On a laser welder's cabinet the chiller's pump is changed on site through an opening in the front wall, and this part closes that opening the rest of the time. The opening is 180 x 128 mm with 6 mm corners; measured from its centre, the flat wall has M4 threads at (±99, ±55), a row of screw heads that begins 70.7 mm below, and a drain hole that begins 79 mm above. It bears no load and sits behind a door in a dusty workshop, but the pump runs on 230 V, so it must be earthed through the wall; 400 a year are wanted.

A flat plate is enough, since nothing pushes on it and the wall round the opening is flat. I cut it by laser from 1.5 mm DC01, without a fold. It weighs 212 x 138 x 1.5 mm³ x 7.85 g/cm³ = 0.34 kg, so one hand can hold it while the screws go in.

The threads lie beside the opening, 9 mm outside its edges. The plate is therefore 212 mm wide and overlaps by 16 mm at each side. Above and below there are no screws, and 5 mm of overlap covers the edge. That makes it 138 mm high, and its lower edge, 69 mm from the centre, stays 1.7 mm clear of the screw heads.

The four holes are 4.5 mm, for M4. The plate is powder coated with the seats round these holes masked, because the screws are its path to earth.

The model, in FreeCAD:

```python
"""Pump hatch."""

import FreeCAD as App
import Part
from FreeCAD import Vector

WALL = 1.5
CLEAR = {2.5: 2.9, 3: 3.4, 4: 4.5, 5: 5.5, 6: 6.6}
HATCH_COVER = (212, 138)
HATCH_HOLES = (198, 110)


def corners(pitch, at=(0, 0)):
    return [(at[0] + i * pitch[0] / 2, at[1] + j * pitch[1] / 2) for i, j in ((-1, -1), (1, -1), (1, 1), (-1, 1))]


def pad(size, span, r):
    """A rectangle with corner radius r, between two heights."""
    box = Part.makeBox(size[0], size[1], span[1] - span[0], Vector(-size[0] / 2, -size[1] / 2, span[0]))
    upright = [e for e in box.Edges if e.BoundBox.ZLength > (span[1] - span[0]) / 2]
    return box.makeFillet(r, upright)


def pierce(shape, d, at):
    """Round holes through the sheet."""
    return shape.cut([Part.makeCylinder(d / 2, 6, Vector(x, y, -3)) for x, y in at])


piece = pad(HATCH_COVER, (-WALL, 0), r=5)
piece = pierce(piece, CLEAR[4], corners(HATCH_HOLES))

result = piece
Part.show(result)
```
